Cover for the free end of a robot's crosswise beam. Fitters take it off whenever they tension the belt inside, and it must close the beam's open end.

Datum: the beam's end face, its rail face and its mid-height. The beam is 60 mm deep and 120 mm high, painted. A bar and two screw heads stand 13 mm out of its end. The belt turns inside the beam, 29 mm in from the end, and comes out through the rail face 33 mm in. Brackets on the rail face begin 35 mm in, and a cable tray on the beam's back 36 mm in. Tensioning draws the belt's turn and the brackets up to 3 mm toward the end; the brackets stand 8 mm off the rail face, the belt 12 mm. A drag chain sweeps past the beam's end, 6 mm behind its back. The beam's top has two M4 threads 18 mm in from the end, 20 and 45 mm behind the rail face.

It sees nothing worse than a knock by hand. The beam's outside varies by a few tenths, plus paint. 400 a year.

A pan folded from 2 mm DC01 and powder coated covers the end and comes off with two screws.

Its depth is set from both sides. The floor's inside lies 14 mm beyond the beam's end, 1 mm clear of the screw heads. The rim reaches 32 mm over the beam, short of the tray at 36 and, before the belt is tensioned, of its way out at 33 mm and the brackets at 35. Full tensioning brings these two to 30 and 32 mm, so the belt then comes out under the rim.

In front of the rail face the wall's inside stands 16 mm off, which clears the belt by 4 mm and the brackets by 8 wherever tensioning puts them. At the back there is 1 mm of play, and the wall's outside stays 3 mm clear of the drag chain. The top wall lies on the beam and is screwed down there through two 4.5 mm holes, so all the play in height, 2 mm, falls underneath, where it takes up paint and tolerances without any pull on the sheet.

The bends have a 3 mm inner radius, and the top and bottom walls run the full width and close the corners without welding, but for a 5.5 mm relief at each corner of the floor.

CAD program (CadQuery, mm):

```python
"""Cross cap.

It lies on its floor: z = 0 is the floor's outside, 16 mm beyond the beam's end, and z runs in along the beam.
x = 0 is the rail face, with +x in front of it. y = 0 is the beam's mid-height and +y points down, so the top wall is at -y.
CROSS_CAP_Y and the second figure of each screw's place are counted along the beam, whose end is at -904.
"""

import cadquery as cq

CLEAR = {3: 3.4, 4: 4.5, 5: 5.5, 6: 6.6, 8: 9, 10: 11, 12: 13.5}
CAP_T = 2
CAP_PLAY = 1
CAP_UNDER = 2 * CAP_PLAY  # a cap is screwed down on its beam's top, and has its play in height underneath
CROSS_H = 120
CROSS_CAP_Y, CROSS_CAP_X, CROSS_CAP_R = (-920, -872), (-63, 18), 3
CROSS_CAP_SCREWS = [(-45, -886), (-20, -886)]


def folded(plane, span, depth, thick, radius):
    """The section of a sheet bent up at both ends of span, drawn on plane."""
    low, high = span
    bend = radius + thick
    return (
        plane.moveTo(low, depth)
        .lineTo(low, bend)
        .tangentArcPoint((bend, -bend))
        .lineTo(high - bend, 0)
        .tangentArcPoint((bend, bend))
        .lineTo(high, depth)
        .lineTo(high - thick, depth)
        .lineTo(high - thick, bend)
        .tangentArcPoint((-radius, -radius))
        .lineTo(low + bend, thick)
        .tangentArcPoint((-radius, radius))
        .lineTo(low + thick, depth)
        .close()
    )


def folded_box(us, vs, depth, thick, radius):
    """A pan folded up along z from its floor on z = 0; the walls along u close the corners."""
    relief = radius + thick + 0.5
    width, height = us[1] - us[0], vs[1] - vs[0]
    across = folded(cq.Workplane("XZ", origin=(0, vs[1] - relief, 0)), us, depth, thick, radius).extrude(height - 2 * relief)
    along = folded(cq.Workplane("YZ", origin=(us[0] + relief, 0, 0)), vs, depth, thick, radius).extrude(width - 2 * relief)

    walls = cq.Workplane("XY", origin=(sum(us) / 2, sum(vs) / 2, relief))
    u_walls = walls.rarray(1, height - thick, 1, 2).rect(width, thick).extrude(depth - relief)
    v_walls = walls.rarray(width - thick, 1, 2, 1).rect(thick, height - 2 * (thick + 0.5)).extrude(depth - relief)
    return across.union(along).union(u_walls).union(v_walls)


high, depth = CROSS_H / 2 + CAP_T, CROSS_CAP_Y[1] - CROSS_CAP_Y[0]
cap = folded_box(CROSS_CAP_X, (-high, high + CAP_UNDER), depth, CAP_T, CROSS_CAP_R)
screws = (
    cq.Workplane("XZ", origin=(0, -high, 0))
    .pushPoints([(x, y - CROSS_CAP_Y[0]) for x, y in CROSS_CAP_SCREWS])
    .circle(CLEAR[4] / 2)
    .extrude(-CAP_T)
)

result = cap.cut(screws)
```
